- Braces the upright column of a wheeled robot pedestal against its floor tray. One stands on each of two opposite sides.
- Datum: the corner where the column's face meets the tray's top.
- Column: 100 mm square steel tube with 5 mm wall, rising 973 mm. The brace stands on the middle of its face.
- Tray: 15 mm steel plate. Its upright rim has its inner face 245 mm from the column and its top 56 mm above the tray. The rim's two halves meet behind the middle of the brace's outer edge.
- Load: a tilting moment from the arm at its shoulder, 1.19 m above the tray, either way: up to 330 N m many times a day, 470 N m if power fails. Stopping the arm also pushes the shoulder sideways.
- Nothing may stand above the rim where the two meet, since people step close.
- Indoors, dusty, knocked by trolleys. 6,000 a year.

The brace has to turn the arm's tilt into push and pull on tray and rim. To the 470 N m at the shoulder comes the side force of stopping the arm: about 470 / 0.65 = 720 N with the arm upright and folded to half its 1.3 m reach. At 1.19 m above the tray that adds 860 N m, which makes 1,330 N m in all. S235 plate welds to the other steel parts without preparation, and a flat laser-cut blank needs no tool.

It reaches from column to rim, so it can be welded along three edges: column, tray and rim. Tube and welded tray can be a millimetre or so out, and some blanks of the full 245 mm would not go in. So it is 243 mm long; the fillets bridge the 1 mm left at each end. Its outer edge is 54 mm high and ends 2 mm below the rim's top, which leaves room for the weld.

At the column it rises 367 mm. The couple there is 1,330 / 0.367 = 3.6 kN, little for 10 mm plate. The thickness serves stiffness and a sound fillet weld on both sides.

The top ends in a 4 mm flat instead of a point, which would burn away under the torch. The inner corner is left square, so the column's own weld stops on either side of the plate.

The part in FreeCAD (millimetres):

```python
"""Gusset, drawn lying flat: x runs from the column to the rim, y up the column, z through the plate from one side."""

import FreeCAD as App
import Part
from FreeCAD import Vector

TRAY_X = 600
TRAY = 15
RIM = 5
RIM_LOW = 78
RIM_HIGH = 80
CASTOR_HIGH = 87
TRAY_TOP = CASTOR_HIGH + TRAY
COLUMN = 100
GUSSET, GUSSET_HIGH = 10, 367
PLAY = 1  # to the column and to the rim; the fillets bridge it

reach = TRAY_X / 2 - RIM - COLUMN / 2 - PLAY
points = [(PLAY, 0), (reach, 0), (reach, RIM_LOW + RIM_HIGH - TRAY_TOP - 2), (PLAY + 4, GUSSET_HIGH), (PLAY, GUSSET_HIGH)]
outline = Part.makePolygon([Vector(x, y, 0) for x, y in points + points[:1]])
gusset = Part.Face(outline).extrude(Vector(0, 0, GUSSET))

result = gusset
Part.show(result)
```
